A robot's wrist has a room of oil-lubricated gears on each side. One cover closes each room, and the two sides should share one part. Positions are along and across the wrist from its bend axis, in mm. Heights are from the joint face.

- Housing rim: an oval of 114 mm radius round the axis and 72 mm round (−368, 0), with flanks of 860 mm radius. The rim is 16 mm wide and has a gasket 17 mm wide.
- M6 threads in the rim at (92, ±52), (−3, ±107), (−130, ±111), (−256, ±97) and (−397, ±57).
- 6 mm dowels at (105.5, 0) and (−431.5, 0).
- On one side, a 15 × 32 × 9 ball bearing on the bend axis, from 1.2 to 10.2 mm high, is carried by the cover with 0.4 kN. On the other side, a 22 mm washer and a screw head stand there, up to 3.5 mm high.
- Gear hubs rise up to 3.5 mm, but the gears on the bend axis end 2.8 mm below the joint face.
- Oil must be filled and drained with the cover on.
- 2,000 a year.

The cover is a shallow lid that hangs far out on the arm, so it is a sand casting in aluminium A356, with its joint face milled flat for the gasket.

The flange is 7 mm thick, and the roof is 6 mm thick and 18 mm high overall. The room inside is 12 mm deep, well above the gear hubs.

A 48 mm boss on the bend axis has a 32 mm bearing seat, 10.5 mm deep. The bearing ends at 10.2 mm, so it is never squeezed endwise. On the other side the same seat is room for washer and screw head, and one pattern serves both.

The bearing needs a true position. The dowel hole beside it is round, and the far one is a slot 2 mm longer than wide, which only stops the cover from turning.

Each of the ten screws has a 12 mm spot face on the cast flange. Two bosses with M10 × 1 ports, one near each end, serve to fill and drain the oil.

CAD program (build123d, mm):

```python
"""Wrist cover."""

import functools
import math
from collections import namedtuple
from build123d import *

FRONT = (1, 0, 0)
LEFT = (0, 1, 0)
UP = (0, 0, 1)
DOWN = (0, 0, -1)
PITCH = {4: 0.7, 5: 0.8, 6: 1, 8: 1.25, 10: 1.5, 12: 1.75, 16: 2}
Holes = namedtuple("Holes", "name way points d depth thread sink fine point edge", defaults=(0, None, 0, 0.36, 0))
Round = namedtuple("Round", "name way points d depth cored lead island", defaults=(0, 0, 0))


def polar(radius, angle, centre=(0, 0)):
    return centre[0] + radius * math.cos(math.radians(angle)), centre[1] + radius * math.sin(math.radians(angle))


def on_z(z, points=((0, 0),)):
    return [(x, y, z) for x, y in points]


STOCK, DRAFT = 3, 1.5
PLAY = 0.04
SLIDE = 0.02
SMALL_DOWEL = (6, 16)
DOWEL_FLOAT = 2  # a dowel that only clocks its piece lies in a slot so much longer than wide
INPUT_BEARING = (15, 32, 9)
OVAL = (114, 72, 368, 860)  # radius round the bend axis, radius at the far end, distance between the two, radius of the flanks
RIM_WIDTH = 17  # of the gasket; the housing's rim is 1 narrower
COVER_FLANGE = 7
COVER_HEIGHT = 18
COVER_SEAT = 10.5
COVER_PORTS = ((74, 0), (-398, 0))
COVER_DOWELS = ((OVAL[0] - RIM_WIDTH / 2, 0), (RIM_WIDTH / 2 - OVAL[1] - OVAL[2], 0))


def oval_arcs(inset):
    """The upper half of the wrist's oval as three arcs: centre, radius, first and last angle."""
    near, far, span, flank = OVAL
    x = ((flank - far) ** 2 - (flank - near) ** 2 - span ** 2) / (2 * span)
    z = -math.sqrt((flank - near) ** 2 - x ** 2)
    first, last = math.degrees(math.atan2(-z, -x)), math.degrees(math.atan2(-z, -span - x))
    return ((0, 0), near - inset, 0, first), ((x, z), flank - inset, first, last), ((-span, 0), far - inset, last, 180)


COVER_SCREWS = [(x, side * z) for side in (-1, 1) for (centre, radius, first, last), shares in zip(oval_arcs(8.5), ((0.36,), (0.04, 0.35, 0.66), (0.1,)))
                for x, z in (polar(radius, first + (last - first) * share, centre) for share in shares)]
COVER_ROUNDS = (Round("boss face", DOWN, on_z(0), 56, STOCK), Round("ring relief", DOWN, on_z(COVER_SEAT + 1.5), 27, COVER_SEAT + 1.5),
                Round("bearing seat", DOWN, on_z(COVER_SEAT), INPUT_BEARING[1] + SLIDE, COVER_SEAT, cored=27, lead=0.5))
COVER_SPOT_FACE = (12, 1.5)
COVER_HOLES = (Holes("cover screws", UP, on_z(COVER_FLANGE, COVER_SCREWS), 6.6, COVER_FLANGE, sink=COVER_SPOT_FACE), Holes("oil ports", UP, on_z(COVER_HEIGHT, COVER_PORTS), 10, 12, 12, fine=1))
COVER_SOCKET, COVER_SLOT = (Holes("dowel", DOWN, on_z(0, [centre]), SMALL_DOWEL[0] + PLAY, COVER_FLANGE + 2) for centre in COVER_DOWELS)  # the round one lies beside the bearing


def at(point, way, toward=None):
    """A place whose z points along way, and whose x points along toward."""
    return Location(Plane(point, x_dir=toward or (FRONT if not way[0] else UP if way[1] else LEFT), z_dir=way))


def outline(corners):
    """A polygon of corners (x, y) or (x, y, radius)."""
    with BuildSketch() as sketch:
        Polygon(*[corner[:2] for corner in corners], align=None)
        for x, y, radius in (corner for corner in corners if len(corner) == 3):
            fillet(sketch.vertices().sort_by_distance((x, y, 0))[0], radius)
    return sketch.face()


def disc(diameter, centre=(0, 0)):
    return Face(Wire.make_circle(diameter / 2, Plane((*centre, 0))))


def slot(length, width):
    with BuildSketch() as sketch:
        SlotOverall(length, width)
    return sketch.face()


def oval(inset):
    with BuildSketch() as sketch:
        with BuildLine():
            (near, near_r, _, first), (centre, flank_r, _, last), (far, far_r, _, _) = oval_arcs(inset)
            CenterArc(near, near_r, -first, 2 * first)
            CenterArc(centre, flank_r, first, last - first)
            CenterArc(far, far_r, last, 360 - 2 * last)
            CenterArc((centre[0], -centre[1]), flank_r, -last, last - first)
        make_face()
    return sketch.face()


def half(corners):
    """A half section (radius, z) to revolve about z."""
    return Plane.XZ * outline(corners)


def spun(corners, place=Location()):
    with BuildPart() as part:
        revolve(half(corners), Axis.Z)
    return place * part.solid()


def drafted(face, start, end, edge=0, draft=DRAFT, plane=Plane.XY):
    """A cast prism on plane that narrows from start to end, where its edge is rounded."""
    with BuildPart() as part:
        extrude(face, abs(end - start), dir=UP, taper=draft)
        if edge:
            fillet(part.faces().sort_by(Axis.Z)[-1].edges(), edge)
        if end < start:
            mirror(about=Plane.XY, mode=Mode.REPLACE)
    return plane * part.solid().moved(Pos(0, 0, start))


def mill(rounds):
    """Cuts faces, seats and spigots, each fit with its lead-in."""
    for cut in rounds:
        r, island, top, lead = cut.d / 2, cut.island / 2, cut.depth, cut.lead
        wall = [(r, top - lead), (r + lead + 0.1, top + 0.1)] if lead and not island else [(r, top + 0.1)]
        spigot = [(island - lead - 0.1, top + 0.1), (island, top - lead)] if lead and island else [(island, top + 0.1)]
        add([spun([(island, 0), (r, 0), *wall, *spigot], at(point, cut.way)) for point in cut.points], mode=Mode.SUBTRACT)


def pitch_of(holes):
    return holes.fine or PITCH[holes.d]


def tap_drill(holes):
    return round(holes.d - pitch_of(holes), 1)


def drill(patterns):
    """Cuts plain, counterbored and tapped holes, each ending in the drill's point."""
    tools = []
    for holes in patterns:
        r = (tap_drill(holes) if 0 < holes.thread < holes.depth else holes.d) / 2
        mouth = [(holes.sink[0] / 2, 0), (holes.sink[0] / 2, -holes.sink[1]), (r, -holes.sink[1])] if holes.sink else [(holes.d / 2, 0)]
        if holes.edge:
            mouth[:1] = (mouth[0][0] + holes.edge, 0), (mouth[0][0], -holes.edge)
        thread = [(holes.d / 2, -holes.thread), (r, -holes.thread)] if r < holes.d / 2 else []
        tool = spun([(0, 0), *mouth, *thread, (r, -holes.depth), (0, -holes.depth - holes.point * r)])
        tools += [at(point, holes.way) * tool for point in holes.points]
    add(tools, mode=Mode.SUBTRACT)


def dowel_slot(holes):
    """Cuts a dowel's seat as a slot along x."""
    extrude(at(holes.points[0], holes.way) * slot(holes.d + DOWEL_FLOAT, holes.d), holes.depth, dir=-Vector(holes.way), mode=Mode.SUBTRACT)


@functools.cache
def wrist_cover_skin():
    with BuildPart() as part:
        add(drafted(oval(0), -STOCK, COVER_FLANGE, 2))
        add(drafted(oval(15), COVER_FLANGE - 1, COVER_HEIGHT, 9, 12))
    return part.solid()


def wrist_cover_room():
    with BuildPart() as part:
        add(drafted(oval(20), -2 * STOCK, COVER_HEIGHT - 6, 5, 10))
        add([drafted(disc(48), COVER_HEIGHT, -STOCK, draft=3), *(drafted(disc(24, port), COVER_HEIGHT, 6, 2, 3) for port in COVER_PORTS)], mode=Mode.SUBTRACT)
    return part.solid()


with BuildPart() as part:
    add(wrist_cover_skin())
    add(wrist_cover_room(), mode=Mode.SUBTRACT)
    split(bisect_by=Plane.XY)
    mill(COVER_ROUNDS)
    drill((*COVER_HOLES, COVER_SOCKET))
    dowel_slot(COVER_SLOT)

result = part.part
```
